The upper arm of a desktop robot links two shoulder servos to two elbow servos, and 300 are made a year. With the shoulder axis as datum, the shoulder brackets' faces lie at 28 mm and the elbow brackets' at 126.5 mm, each pair centred 34 mm either side of the middle, with four M3 threads on a 16 mm square in every bracket. The servo modules arrive complete, so the screws go in from between the two ends with a 2 mm hex driver; the shoulder turns the arm with up to 2.94 N·m, and a cable splice of 20 × 6 × 9 mm and two 2.8 mm leads have to be tied along it.

The load sits at four places wide of the middle, while the middle itself needs only a slim beam. So I use a U-channel, 27 × 28 mm and open below, with four wings bent out of its own side walls. Separate end flanges would add pieces and screws.

It is laser-cut from 1.5 mm 5052-H32. The wings are bent first and the two walls after them; then it is black anodised.

Each wing has two slots, 31 × 3.5 mm, instead of four holes. They take the M3 screws, and while one end is still free they also let the driver's blade through from beyond it to the other, because a straight driver won't fit in the 95.5 mm between the wings. The second end's screws are then driven at a slant, with a ball-ended driver.

The splice and leads lie inside the channel. Four 5 mm holes in each wall, at 24.5 mm pitch, take the cable ties, and the top has the same row.

The part in CadQuery (millimetres):

```python
"""Channel. The upper arm: a U, open below, with four slotted wings bent out of its walls."""

import cadquery as cq

T = 1.5
CORNER = 2 * T
RELIEF = 0.5
GRID = 8  # half the side of the brackets' square of threads
END_HOLE_X = -36
PAIR_Y = 34
SIDE_REACH = 7.5
END_FACE = SIDE_REACH - END_HOLE_X
SHORT_REACH = 28
UPPER_L = 170
CHANNEL_W, CHANNEL_H = 27, 28
CHANNEL_ENDS = (SHORT_REACH, UPPER_L - END_FACE)
CHANNEL_MID = sum(CHANNEL_ENDS) / 2
CHANNEL_PITCH, CHANNEL_HOLE = 24.5, 5
CHANNEL_HOLES = [CHANNEL_MID + (k - 1.5) * CHANNEL_PITCH for k in range(4)]
WING_Y, WING_SLOT = 56.5, (31, 3.5)  # the blade of a 2 mm hex driver passes the slots


def u_part(width, top):
    """A bar along the channel, as high as the channel, with its top at z = top."""
    length = CHANNEL_ENDS[1] - CHANNEL_ENDS[0] - 2 * CORNER
    return cq.Workplane("XY", origin=(CHANNEL_MID, 0, top - CHANNEL_H / 2)).box(length, width, CHANNEL_H)


half = CHANNEL_H / 2
root = CHANNEL_W / 2 + T + 2 * RELIEF
end = CHANNEL_ENDS[0]
outside, inside = CHANNEL_W / 2, CHANNEL_W / 2 - T

channel = u_part(2 * outside, half).edges("|X and >Z").fillet(CORNER)
channel = channel.cut(u_part(2 * inside, half - T).edges("|X and >Z").fillet(T))

# one bend and its wing, then the other three by mirroring
bend = (
    cq.Workplane("XY", origin=(0, 0, -half))
    .moveTo(end, root + 1)
    .lineTo(end, inside + CORNER)
    .tangentArcPoint((end + CORNER, inside), relative=False)
    .lineTo(end + 2 * CORNER, inside)
    .lineTo(end + 2 * CORNER, outside)
    .lineTo(end + CORNER, outside)
    .tangentArcPoint((end + T, outside + T), relative=False)
    .lineTo(end + T, root + 1)
    .close()
    .extrude(CHANNEL_H - CORNER - RELIEF)
)
wing = (
    cq.Workplane("YZ", origin=(end, 0, 0))
    .moveTo((root + WING_Y) / 2, 0)
    .rect(WING_Y - root, CHANNEL_H)
    .extrude(T)
    .edges("|X and >Y")
    .fillet(1.5)
)
slots = (
    cq.Workplane("YZ", origin=(end, 0, 0))
    .pushPoints([(PAIR_Y + 2, s * GRID) for s in (-1, 1)])
    .slot2D(*WING_SLOT)
    .extrude(T)
)
wing = bend.union(wing.cut(slots))
wings = wing.union(wing.mirror("XZ"))
channel = channel.union(wings).union(wings.mirror("YZ", (CHANNEL_MID, 0, 0)))

web_holes = (
    cq.Workplane("XY", origin=(0, 0, half))
    .pushPoints([(x, 0) for x in CHANNEL_HOLES])
    .circle(CHANNEL_HOLE / 2)
    .extrude(-T)
)
wall_holes = (
    cq.Workplane("XZ")
    .pushPoints([(x, 0) for x in CHANNEL_HOLES])
    .circle(CHANNEL_HOLE / 2)
    .extrude(CHANNEL_W, both=True)
)

result = channel.cut(web_holes).cut(wall_holes)
```
